Design the removable back of a desk robot's round torso. It comes off to change the battery. Datum: x forward, y left from the neck's axis, z up from the desk; the seam is at x = 0.

- Outside radius: 41 mm at z 110.5, 65 at z 157, 46 at z 236. A collar rests on the top edge, near z 225.
- The front half has a lip about 1 mm thick that reaches 1.5 mm behind the seam.
- The front's screw posts end at x 14, at (y, z) ±54, 160 and ±46, 134. Two more at ±43, 206 end at x 15.2, with a 2.4 mm lug of the head's unit to be clamped before them. Screws: 2.6 × 10 mm.
- The front's arm seats, 17 × 25 mm, reach about 5 mm behind the seam at z 190 to 215.
- Posts for the feet pass the floor at x −15, y ±30, 5.5 mm across. The feet are screwed to them from below; they fit close round the torso's underside and clamp its floor.
- A slide switch with 3 mm of travel, on two screws 15 mm apart, at z 150.

Yearly need: 1,000.

All six screws should go in from behind, yet the posts that they reach stand ahead of the seam. So six tubes run forward from the back wall. Four end at x = 14 and the upper two at 12.8, which leaves exactly the 2.4 mm for the head unit's lugs. A screw's head sits 2 mm short of each tube's end, and the 5.6 mm bore guides the driver to it.

The shell is injection-moulded ABS, 2 mm thick. Its edge is rebated to half the wall for the front's lip. The tubes taper along the direction in which the mould opens.

Notches in the edge clear the arm seats by 0.3 mm, and others in the floor clear the feet's posts. The back can therefore be drawn straight off without touching the arms, but only with the feet off, since they clamp its floor and stand in its way. To change the battery, unscrew the robot from its base and take off the feet, then undo the six screws.

Two small bosses hold the switch behind a slot of 6.6 × 3.6 mm, long enough for a 3 mm slider and its travel.

The part in build123d (millimetres):

```python
"""Torso rear."""

import math
from functools import cache
from build123d import *

WALL, LIP = 2, 1.5
TORSO = ((0, 103), (22, 104.5), (41, 110.5), (56.5, 124), (63.5, 140), (65, 157), (63.5, 177), (59.5, 197), (53.5, 215), (46, 236))  # r, z
COLLAR_SEAT = ((-60, 226.5), (0, 225), (30, 221.3), (60, 213))
FLIPPER_AT = (3.5, 65, 191)
FLIPPER_LEAN = 21
FLIPPER_TOE = 4
SCREW = 2.6
BOSS_D = 5.5
WELL_D = 5.6
TORSO_SCREWS, TORSO_MEET = [(s * y, z) for y, z in ((43, 206), (54, 160), (46, 134)) for s in (1, -1)], 14  # y, z; x where the bosses meet
FRAME_Z = 195
LUG_T = 2.4
POWER_Z, POWER_X, POWER_PITCH, POWER_STROKE = 150, -57, 15, 3
FOOT_SCREWS = [(-15, 30), (15, 30)]
CUP_TOP = 101
LIGHT_W = 12
LIGHT_L = 28
BACK_T = 1.5
SEAT_SPAN, SEAT_W, SEAT_T, SEAT_R = (1.5, 26.5), 17, 4, 4  # the flat on which a flipper is clamped, the wall's thickness there, and its corners
FIT, PLAY, DRAFT, FAR = 0.1, 0.3, 0.75, 500  # FIT a side on small mouldings, PLAY on large ones
SMALL_PILOT = 1.6
X, Y, Z, SIDES = Vector(1, 0, 0), Vector(0, 1, 0), Vector(0, 0, 1), (1, -1)


def tan(degrees):
    return math.tan(math.radians(degrees))


def beyond(at, way):
    """All that lies past a point in one direction."""
    plane = Plane(at, z_dir=way)
    return Solid.make_box(2 * FAR, 2 * FAR, FAR, plane.shift_origin(plane.from_local_coords((-FAR, -FAR))))


def rod(at, way, d, length):
    return Solid.make_cylinder(d / 2, length, Plane(at, z_dir=way))


def boss(at, way, d, length, draft=DRAFT):
    """A round post that is d across at its start and widens by its draft."""
    return Solid.make_cone(d / 2, d / 2 + length * tan(draft), length, Plane(at, z_dir=way))


def rib(at, way, across, size, length, draft=DRAFT, corner=0):
    """A block of that size at its start, which widens by its draft; size[0] lies along `across`."""
    plane, ends = Plane(at, across, way), []
    for far in (0, length):
        grow = far * tan(draft)
        outline = Wire.make_rect(size[0] + 2 * grow, size[1] + 2 * grow)
        ends.append(plane.offset(far) * (outline.fillet_2d(corner + grow, outline.vertices()) if corner else outline))
    return Solid.make_loft(ends, ruled=True)


def inward(points, by, tangents):
    """A smooth profile through points (r, z), moved into the body by a wall's thickness."""
    tangents = [Vector(*t) for t in tangents]
    curve = Edge.make_spline([Vector(*p) for p in points], tangents)
    way = 1 if points[0][1] < points[-1][1] else -1
    return Edge.make_spline([curve @ (k / 16) + (Z * way * by).cross((curve % (k / 16)).normalized()) for k in range(17)], tangents)


@cache
def torso(depth=0, facing=1):
    with BuildPart() as form:
        with BuildSketch(Plane.XZ.rotated((0, 0, 90 + 90 * facing))):
            with BuildLine():
                side = inward(TORSO, depth, ((1, 0), (-0.36, 1)))
                add(side)
                Polyline(side @ 1, (0, (side @ 1).Y), side @ 0)
            make_face()
        revolve(axis=Axis.Z)
    return form.part


@cache
def over_seat(lift=0):
    """The room over the torso's upper edge, which the collar takes."""
    points = [(x, z + lift) for x, z in COLLAR_SEAT]
    with BuildPart() as form:
        with BuildSketch(Plane.XZ):
            with BuildLine():
                ThreePointArc(*points[1:])
                Polyline(points[3], (60, 260), (-60, 260), points[0], points[1])
            make_face()
        extrude(amount=80, both=True)
    return form.part


def flipper_place(side):
    """The flipper's Z points outward, square to the chest's curve, and its Y up along the arm."""
    x, y, z = FLIPPER_AT
    lean = math.radians(FLIPPER_LEAN)
    return Plane((x, side * y, z), -X * side, (0, side * math.cos(lean), math.sin(lean))).location * Rot(0, -side * FLIPPER_TOE, 0)


def rear_blank(skin):
    return (skin(0, -1) & beyond((0, 0, 0), -X)) - (skin(WALL / 2 - FIT / 2, -1) & beyond((-LIP - FIT, 0, 0), X))


def screw_well(x, y, z, grow=0):
    """The hollow in which a screw's head lies, grown by a wall's thickness."""
    return boss((x - WALL + grow * 1.25, y, z), -X, WELL_D + 2 * grow, 85, 0.6)


def torso_meet(z):
    """Where the rear well ends and the front boss begins: the upper pair clamps the lugs of the head's unit."""
    gap = LUG_T / 2 if z > FRAME_Z else 0
    return TORSO_MEET - gap, TORSO_MEET + gap


def foot_notch(facing, side):
    """It ends round, about the foot's post."""
    (x, y), r = FOOT_SCREWS[1], BOSS_D / 2 + 0.45
    with BuildPart() as notch:
        with BuildSketch(Plane((0, side * y, CUP_TOP), X * facing, Z)):
            with BuildLine():
                Polyline((x, r), (-5, r + (x + 5) * tan(DRAFT)), (-5, -r - (x + 5) * tan(DRAFT)), (x, -r))
                ThreePointArc((x, -r), (x + r, 0), (x, r))
            make_face()
        extrude(amount=14, dir=Z)
    return notch.part


def torso_notches(facing):
    """Openings that the seam closes: for the feet's bosses, and for the foot light in front and the shoulders' seats behind."""
    notches = [foot_notch(facing, side) for side in SIDES]
    return notches + ([light_slot()] if facing > 0 else [shoulder_seat(side, PLAY, -2 * SEAT_T, 0) & torso(-1, -1) for side in SIDES])


def shoulder_seat(side, grow=0, inner=-BACK_T - SEAT_T, outer=-BACK_T):
    """The flat on which an arm's back lies. It belongs to the front half and reaches past the seam; grown by PLAY, it cuts the notch in this half."""
    (low, high), half, seam = SEAT_SPAN, SEAT_W / 2 + grow, side * FLIPPER_AT[0]
    low, high, wider = low - grow, high + grow, half * tan(1)
    with BuildPart() as seat:
        with BuildSketch(Plane(flipper_place(side)).offset(inner)) as outline:
            Polygon((-half, low), (seam, low - wider), (half, low), (half, high), (seam, high + wider), (-half, high), align=None)
            fillet(outline.vertices().filter_by(lambda v: abs(v.X) > half - 1), SEAT_R + grow)
        extrude(amount=outer - inner)
    return seat.part


def light_slot(grow=0):
    return rib((LIGHT_L + grow, 0, 104), -X, Y, (LIGHT_W + 2 * grow, 14), LIGHT_L + 4)


wells = [(torso_meet(z)[0], y, z) for y, z in TORSO_SCREWS]
switch_bosses = [boss((POWER_X, side * POWER_PITCH / 2, POWER_Z), -X, 4.2, 9) for side in (1, -1)]
with BuildPart() as shell:
    add(rear_blank(torso))
    add(torso(WALL, -1), mode=Mode.SUBTRACT)
    add([form & torso(WALL / 4, -1) for form in [screw_well(*well, 1.6) for well in wells] + switch_bosses])
    add(over_seat(), mode=Mode.SUBTRACT)
    add([screw_well(*well) for well in wells], mode=Mode.SUBTRACT)
    add([rod((x + 1, y, z), -X, SCREW + 0.3, 5) for x, y, z in wells], mode=Mode.SUBTRACT)
    add([rod((POWER_X + 1, side * POWER_PITCH / 2, POWER_Z), -X, SMALL_PILOT, 7.2) for side in (1, -1)], mode=Mode.SUBTRACT)
    add([rib((POWER_X - 12, 0, POWER_Z), X, Y, (POWER_STROKE + 3.6, 3.6), 12), *torso_notches(-1)], mode=Mode.SUBTRACT)

result = shell.part
```
